When somebody pushes our robot backward, it should lean onto two small rollers and fall back, not over. Design that roller. Each cart has two, so 80 a year.

It turns on a shoulder screw, 8 mm in diameter with a 16 mm long shoulder, between a flat steel wall and the screw's 13 mm head. The screw's axis is 170 mm behind the drive axle and 48 mm above the ground.

In normal driving the roller must touch nothing: the robot crosses 20 mm sills and reaches the foot of 1:8 ramps. It must catch the robot before it has leaned 10°. Each roller then takes 350 N, for seconds at a time. It runs indoors on tiles, dry or mopped, and nobody will grease it.

Acetal runs on a steel screw without grease, doesn't mind water and turns cleanly from bar. That saves a separate bearing, and 80 a year need no mould.

The diameter decides when it touches. At 50 mm the roller hangs 48 − 25 = 23 mm above the ground. That clears a 20 mm sill, and also the foot of a 1:8 ramp, where the ground lies 170/8 = 21 mm closer. The robot leans about 8° before it touches (23 mm over 170 mm), inside the 10° allowed.

The width is 15.6 mm on the 16 mm shoulder, so the screw can be tightened fully and the roller still turns. The bore is 8.2 mm. The pressure on the screw is 350 / (8 × 15.6) = 2.8 MPa, low for short contact. Chamfers of 0.5 mm break the edges.

CAD program (FreeCAD, mm):

```python
"""Roller."""

import FreeCAD as App
import Part
from FreeCAD import Vector

ROLLER_D = 50
ROLLER_BORE = 8.2
ROLLER_W = 15.6


def turned(profile):
    """The solid that the profile (diameter, z) gives when it turns about z."""
    points = [Vector(d / 2, 0, z) for d, z in profile]
    face = Part.Face(Part.makePolygon(points + points[:1]))
    return face.revolve(Vector(0, 0, 0), Vector(0, 0, 1), 360)


def sleeve_profile(outside, bore, length, edge):
    """A tube's profile from z = 0, with its four edges chamfered."""
    c = 2 * edge
    return [(bore + c, 0), (outside - c, 0), (outside, edge), (outside, length - edge), (outside - c, length), (bore + c, length), (bore, length - edge), (bore, edge)]


roller = turned(sleeve_profile(ROLLER_D, ROLLER_BORE, ROLLER_W, 0.5))

result = roller
Part.show(result)
```
